This nut holds a slide's drive screw in its fixed bearings: it runs on an M8 x 1 thread, presses on a spacer 11.5 mm in diameter, and must stay put at 3,000 rpm under 510 N of thrust that reverses with every stroke. From the spacer's face, a shaft coupling begins 7 mm away, and the first 1 mm lies inside a fixed 18 mm bore. It arrives along the screw through a 24 mm hole, and is then reached from above, through an open pocket. A brass pad 2.3 mm across and 1 mm thick, pushed by an M3 set screw 3 mm long, is to secure it without harming the thread. Plan for 1,000 a year.

Seven millimetres are free, so the nut is 6.5 mm long: about six turns of thread, and 0.5 mm clear of the coupling. At 16 mm in diameter it turns inside the 18 mm bore with 1 mm all round.

The diameter also suits the lock. From the outside to the thread is 4 mm, exactly the 1 mm pad plus the 3 mm set screw, so nothing stands out while it spins. That radial M3 hole is at mid-length.

Two flats, 14 mm apart, take a thin spanner let down through the pocket. They lie a quarter turn round from the set screw's hole, which leaves the hole its full wall.

It is turned from C45, with the thread and the clamping face cut in one chucking, because a face out of square would press the spacer on one side and bend the screw. Flats and cross hole are milled and drilled afterwards.

CAD program (FreeCAD, mm):

```python
"""Locknut. x runs from the coupling's end to the clamping face, which meets the spacer at x = LOCKNUT_L."""

import FreeCAD as App
import Part
from FreeCAD import Vector

M3 = 3
LEAD_IN = 0.5  # chamfer on the nut's outer rims
EDGE = 0.3  # chamfer on small fits
FIXED_BORE = 8
LOCKNUT_D = 16
LOCKNUT_L = 6.5
LOCKNUT_AF = 14
FAR = App.Rotation(Vector(0, 1, 0), 90)


def seat(d, depth, lead_in=LEAD_IN):
    """A flat-bottomed bore with a lead-in."""
    bore = Part.makeCylinder(d / 2, depth - lead_in, Vector(0, 0, -depth))
    mouth = Part.makeCone(d / 2, d / 2 + lead_in, lead_in, Vector(0, 0, -lead_in))
    return bore.fuse(mouth)


nut = Part.makeCylinder(LOCKNUT_D / 2, LOCKNUT_L, Vector(0, 0, 0), Vector(1, 0, 0))
rims = [e for e in nut.Edges if isinstance(e.Curve, Part.Circle)]
nut = nut.makeChamfer(LEAD_IN, rims)
nut = nut.common(
    Part.makeBox(LOCKNUT_L, LOCKNUT_AF, LOCKNUT_D, Vector(0, -LOCKNUT_AF / 2, -LOCKNUT_D / 2))
)

bore = seat(FIXED_BORE, LOCKNUT_L, EDGE)  # M8 x 1
bore.Placement = App.Placement(Vector(LOCKNUT_L, 0, 0), FAR)
nut = nut.cut(bore)

nut = nut.cut(Part.makeCylinder(M3 / 2, LOCKNUT_D / 2, Vector(LOCKNUT_L / 2, 0, 0)))

result = nut.removeSplitter()
Part.show(result)
```
